We lift bricks by vacuum, and this is the body of the larger gripper. Datum: the centre of its mounting face, which lies flat under an 8 mm aluminium tool plate.

The plate has two 6.6 mm holes at x ±102, used from above. At the other face a foam seal, 14 wide and 12 thick, is glued on as a closed frame. A brick offers a face of 250 x 120 mm; keep at least 10 mm inside its edges. The air enters at the +x end through a push-in fitting, thread M10 and 7 long, at y 25.

The vacuum is 0.8 bar below atmosphere. The heaviest load is 25 kg, and the arm may swing it hard. Brick dust gets everywhere, and the seal will be scraped off and replaced many times. Ten a year.

The brick's margins allow 230 x 100; I take 220 x 100. A rim of 14 mm carries the foam and leaves an open pocket of 192 x 72. At 0.8 bar this pulls 13,824 x 0.08 = 1,100 N, over four times the weight of 25 kg. The rest is for leaks in rough brick and for swinging.

It is milled from a block of 6061, which gives an airtight body without joints and a flat rim that stands scraping.

The pocket is 16 deep, so that the M10 port can enter it through the rim. The port's middle lies 9 mm below the sealing face, which leaves 4 mm of metal above the thread.

Two blind M6 threads in the mounting face take 8 mm of screw. They lie under the rim and end far below the pocket's floor, so they can't leak. With a height of 36 the floor is 20 thick, and the body weighs about 1.5 kg.

The part in OpenSCAD (millimetres):

```openscad
// Gripper pad, drawn upside down: z = 0 is its mounting face, and z points away from the tool plate, to the sealing face at 36.

$fn = 96;

eps = 0.01;

pitch = 1;  // M6
length = 220;
width = 100;
height = 36;
gripper_screws = [-102, 102];

rim = 14;
pocket_depth = 16;
port_d = 10;
port_depth = 16;
port_y = 25;
port_z = height - 9;

module rectangle(x, y, radius) {
    offset(r = radius)
        square([x - 2 * radius, y - 2 * radius], center = true);
}

module gripper_rim(inset) {
    rectangle(length - 2 * inset, width - 2 * inset, inset > 0 ? 7 : 4);
}

// A hole down from z = 0.
module hole(d, depth) {
    translate([0, 0, -depth])
        cylinder(d = d, h = depth + eps);
}

// A blind tapped hole for a screw that goes in so far, with the drill's run-out and point.
module tapped(m, engaged) {
    depth = ceil(engaged + 2 * pitch);
    core = m - pitch;
    drilled = depth + ceil(2 * pitch);
    rotate_extrude()
        polygon([
            [0, -drilled - core / 2 * tan(20)],
            [core / 2, -drilled],
            [core / 2, -depth],
            [m / 2, -depth],
            [m / 2, eps],
            [0, eps]
        ]);
}

difference() {
    linear_extrude(height)
        gripper_rim(0);

    translate([0, 0, height - pocket_depth])
        linear_extrude(pocket_depth + eps)
            gripper_rim(rim);

    for (u = gripper_screws)
        translate([u, 0, 0])
            rotate([180, 0, 0])
                tapped(6, 8);

    translate([length / 2, port_y, port_z])
        rotate([0, 90, 0])
            hole(port_d, port_depth);
}
```
